The free ends of three planet pins need support, or the pins would stand as cantilevers under 990 N each. This piece closes the open side of a 38 mm planet carrier whose posts end at z = 0: the 6 mm pins, 13.5 mm from the axis and 120° apart, stick out 2.6 mm below that plane, the last 0.6 mm of it chamfered, and M4 threads lie midway between them on the same circle. A 14 mm shaft passes through the middle, and a turning collar 25 mm across leaves 4.9 mm of room below the posts; the pins must stay upright and shut in, and 400 a year are wanted.

With support at both ends, about 520 N of each pin's load comes here. It bears on 1.8 mm of full pin diameter, so the pressure is 520 / (6 × 1.8) = 48 MPa. That is little for toughened 42CrMo4, turned from bar.

The plate is 4 mm thick, which leaves 0.9 mm to the collar. Its outside matches the carrier's 38 mm, and the 15 mm bore clears the shaft by 0.5 mm all round.

The pin holes are 5.99 mm, a light press, and locate the plate without dowels. They are 2.8 mm deep, so the pins stop short of the floors, and the floors keep them in. A 2 mm vent lets air out during pressing. Each hole's axis lies within a zone 0.012 mm across, so the pins are hardly forced to lean. The M4 screws are countersunk to stay flush on the collar's side.

The part in FreeCAD (millimetres):

```python
"""Carrier plate. The free ends of the planets' pins locate it, and the vented floors of its holes shut them in.

Its origin is on the face toward the collar; the posts' ends, z = 0 in the brief, are at z = 4 here.
"""

import math
import FreeCAD as App
import Part
from FreeCAD import Vector

CLEAR = {2: 2.4, 2.5: 2.9, 4: 4.5, 5: 5.5, 6: 6.6}  # ISO 273 clearance holes
CONE_HEAD = 2.24  # ISO 10642 head over thread diameter
SMALL_EDGE = 0.3
MOUTH = 0.2  # chamfer at threads and pin holes
SEAT = 0.01
STAGE_MODULE = 0.6
SUN_TEETH = 18
PLANET_TEETH = 27
PLANETS = 3
ORBIT = STAGE_MODULE * (SUN_TEETH + PLANET_TEETH) / 2
PLANET_W = 10
PIN_D = 6
PIN_L = 17.8
PIN_SEAT = 4
PIN_VENT = 2
SHIM_T = 0.5
PLANET_FLOAT = 0.2
CAGE_D = 38
CAGE_BORE = 15
POCKET_H = PLANET_W + 2 * SHIM_T + PLANET_FLOAT
PLATE_T = 4
PLATE_SCREW = 4
PLATE_SEAT = PIN_L + PLANET_FLOAT - PIN_SEAT - POCKET_H


def around(pcd, angles):
    return [(pcd / 2 * math.cos(math.radians(a)), pcd / 2 * math.sin(math.radians(a))) for a in angles]


def evenly(count, start=0):
    return [start + 360 * k / count for k in range(count)]


PLANET_HOLES = around(2 * ORBIT, evenly(PLANETS))
POST_HOLES = around(2 * ORBIT, evenly(PLANETS, 180 / PLANETS))
PLATE_OUTSIDE, PLATE_INSIDE = ([(d, 0, SMALL_EDGE), (d, PLATE_T, SMALL_EDGE)] for d in (CAGE_D, CAGE_BORE))


def chamfered(corners):
    """The (radius, z) points of a closed contour, with its chamfers cut."""
    points = []
    for k, (d, z, size) in enumerate(corners):
        for other in (corners[k - 1], corners[(k + 1) % len(corners)]):
            dr, dz = (other[0] - d) / 2, other[1] - z
            share = size / math.hypot(dr, dz)
            points.append((d / 2 + share * dr, z + share * dz))
    return points


def half_section(outside, inside):
    """The face that a turned piece is revolved from."""
    points = [Vector(r, 0, z) for r, z in chamfered([*outside, *inside[::-1]])]
    return Part.Face(Part.makePolygon(points + points[:1]))


def countersunk(radius, sink_radius, depth, at, direction):
    """The cutters of a hole with a 90 degree countersink."""
    return [
        Part.makeCylinder(radius, depth, at, direction),
        Part.makeCone(sink_radius, 0, sink_radius, at, direction),
    ]


plate = half_section(PLATE_OUTSIDE, PLATE_INSIDE).revolve(Vector(0, 0, 0), Vector(0, 0, 1), 360)

for x, y in PLANET_HOLES:
    pin_radius = (PIN_D - SEAT) / 2
    for cutter in countersunk(pin_radius, pin_radius + MOUTH, PLATE_SEAT, Vector(x, y, PLATE_T), Vector(0, 0, -1)):
        plate = plate.cut(cutter)
    plate = plate.cut(Part.makeCylinder(PIN_VENT / 2, PLATE_T, Vector(x, y, 0)))

for x, y in POST_HOLES:
    for cutter in countersunk(
        CLEAR[PLATE_SCREW] / 2, CONE_HEAD * PLATE_SCREW / 2, PLATE_T, Vector(x, y, 0), Vector(0, 0, 1)
    ):
        plate = plate.cut(cutter)

result = plate.removeSplitter()
Part.show(result)
```
